Light from a board inside an outdoor charger (IP65, 20 J blows, −20 to +50 °C) must reach a touch button's rim and four 4 mm dots, through a 3 mm housing wall and a 1.5 mm front plate, and the part that carries it also closes the wall's opening. Measured from the button's centre, the opening is 27.6 × 14.6 mm, joined to a 4.6 mm slot that ends 32 mm below; the dots lie 10, 16.5, 23 and 29.5 mm below, the plate's holes are 27.1 × 14.1 and 4.1 mm, and 6.5 mm bosses stand 26 mm to each side. The board lies 7.5 mm behind the wall and carries a 14 × 7 mm foam pad, 10 mm high, which senses the finger and needs 1 to 1.5 mm of squeeze, while the button, a 24.2 × 11.2 mm inlay 1.5 mm thick with a gate mark in the middle of its back, is held from behind; 20,000 a year.

One translucent piece does the lighting and the closing, injection moulded in PC for light transmission and toughness in the cold. Its base is a 38 × 50 mm plate, 2 mm thick, which overlaps the housing's opening by at least 5 mm all round and gives a continuous land for bonding.

A cup rises from the plate through the wall. Its recess, 1.5 mm deep, takes the button flush, and the edge left round it, about 1.2 mm wide, is the lit rim. A pocket 3 mm across and 0.7 mm deep clears the button's gate mark.

The cup is hollow from behind, with a 1.7 mm floor. The foam reaches into it and is squeezed from 10 to 8.8 mm, so only 1.5 + 1.7 = 3.2 mm of plastic separates finger and foam.

Each dot is the end of its own 4 mm peg. Behind the plate the pegs continue 3.5 mm toward the lamps and stop 2 mm from the board.

The part in CadQuery (millimetres):

```python
"""Light guide. Lies on the inside of the housing; its cup rims the button and its pegs are the four lights.

The origin lies 295 below the button's centre, on the wall's inner face: Y up, Z outward.
"""

from math import radians, tan
import cadquery as cq

WALL = 3
DRAFT = 1
GATE_ROOM = 0.7
PANEL = 1.5
BUTTON_Y = 295
BUTTON = (BUTTON_Y + 7, (13, BUTTON_Y + 5), (13.5, BUTTON_Y), (13, BUTTON_Y - 5), BUTTON_Y - 7, 2.5)
HALO = 1.3
DOT = 4
DOTS = [(0, 285 - 6.5 * k) for k in range(4)]
LIGHT_Y, LIGHT_W, LIGHT_H = 283, 38, 50


def prism(sketch, z0, z1, draft=0):
    """The sketch from z0 to z1, narrowing toward z1 by the draft."""
    return cq.Workplane("XY", origin=(0, 0, z0)).placeSketch(sketch).extrude(z1 - z0, taper=draft)


def posts(places, d, z0, z1, draft=0):
    """Round bosses or holes, d across at z0."""
    height = abs(z1 - z0)
    post = cq.Solid.makeCone(
        d / 2,
        d / 2 - height * tan(radians(draft)),
        height,
        pnt=cq.Vector(0, 0, z0),
        dir=cq.Vector(0, 0, 1 if z1 > z0 else -1),
    )
    return cq.Workplane("XY").pushPoints(places).eachpoint(lambda at: post.moved(at))


def shield(top, shoulder, waist, foot, bottom, r, grow=0):
    """Four arcs with round corners."""
    right = [(x + grow, y + way * grow) for (x, y), way in ((shoulder, 0.8), (waist, 0), (foot, -0.8))]
    left = [(-x, y) for x, y in right]
    return (
        cq.Sketch()
        .arc(right[2], right[1], right[0])
        .arc(right[0], (0, top + grow), left[0])
        .arc(left[0], left[1], left[2])
        .arc(left[2], (0, bottom - grow), right[2])
        .assemble()
        .vertices()
        .fillet(r + grow)
        .reset()
    )


top = WALL + PANEL
result = (
    cq.Workplane("XY", origin=(0, LIGHT_Y, -2))
    .rect(LIGHT_W, LIGHT_H)
    .extrude(2)
    .edges("|Z")
    .fillet(4)
    .union(prism(shield(*BUTTON), 0, top, DRAFT))
    .cut(prism(shield(*BUTTON, -HALO), WALL, top))
    .cut(prism(shield(*BUTTON, -1.6), -2, 1.3, DRAFT))
    .cut(posts([(0, BUTTON_Y)], 3, WALL, WALL - GATE_ROOM, DRAFT))  # under the button's gate
    .union(posts(DOTS, DOT, 0, top, DRAFT))
    .union(posts(DOTS, 3, -2, -5.5, DRAFT))
)
```
